- A camera gimbal turns without limit. This part keeps the fixed end of its slip ring from turning with the shaft.
- Datum: the pan axis, at the top of two M3 standoffs, 35 mm to each side.
- The slip ring's stem, 5 mm thick, stands up through this plane on the axis. The turning part ends 2 mm below.
- A slit rubber grommet grips the stem. It fits an 8 mm hole in 1.5 mm sheet.
- The stem's 2 mm lead already carries a plug that does not pass an 8 mm hole.
- Load: the slip ring's slight friction only. The stem must be free to follow a little runout.
- Flown outdoors under a drone, but inside a closed shelf. 30 a year.

The grommet asks for 1.5 mm sheet, and the load is tiny, so a flat strap is enough. I cut it by laser from 5052 aluminium; nothing needs bending, because the standoffs give the height.

It is 80 mm long and 10 mm wide, with 3.4 mm holes for the two M3 screws. Round the middle it widens to 18 mm, which leaves 5 mm of metal outside the grommet's hole.

The lead is the awkward neighbour, since its plug cannot be threaded through. A mouth 4 mm wide therefore opens the hole to one side. The lead slips in sideways, and the slit grommet closes round the stem afterwards.

The rubber holds the stem against turning but lets it wander with the shaft's runout, which a rigid clamp would force into the slip ring's small bearings.

The model, in CadQuery:

```python
"""Slip ring strap."""

import cadquery as cq

CLEAR = {2: 2.4, 2.5: 2.9, 3: 3.4, 4: 4.5}  # clearance hole for each screw
GROMMET_HOLE = 8
STRAP_POSTS = [(-35, 0), (35, 0)]
STRAP_T = 1.5

strap = (
    cq.Workplane("XY")
    .slot2D(STRAP_POSTS[1][0] * 2 + 10, 10)
    .extrude(STRAP_T)
    .union(cq.Workplane("XY").circle(9).extrude(STRAP_T))
    .faces(">Z")
    .workplane(origin=(0, 0, 0))
    .hole(GROMMET_HOLE)
    .pushPoints(STRAP_POSTS)
    .hole(CLEAR[3])
    .cut(cq.Workplane("XY").box(4, 10, STRAP_T, centered=(True, False, False)))  # open, for the plugged lead
)

result = strap
```
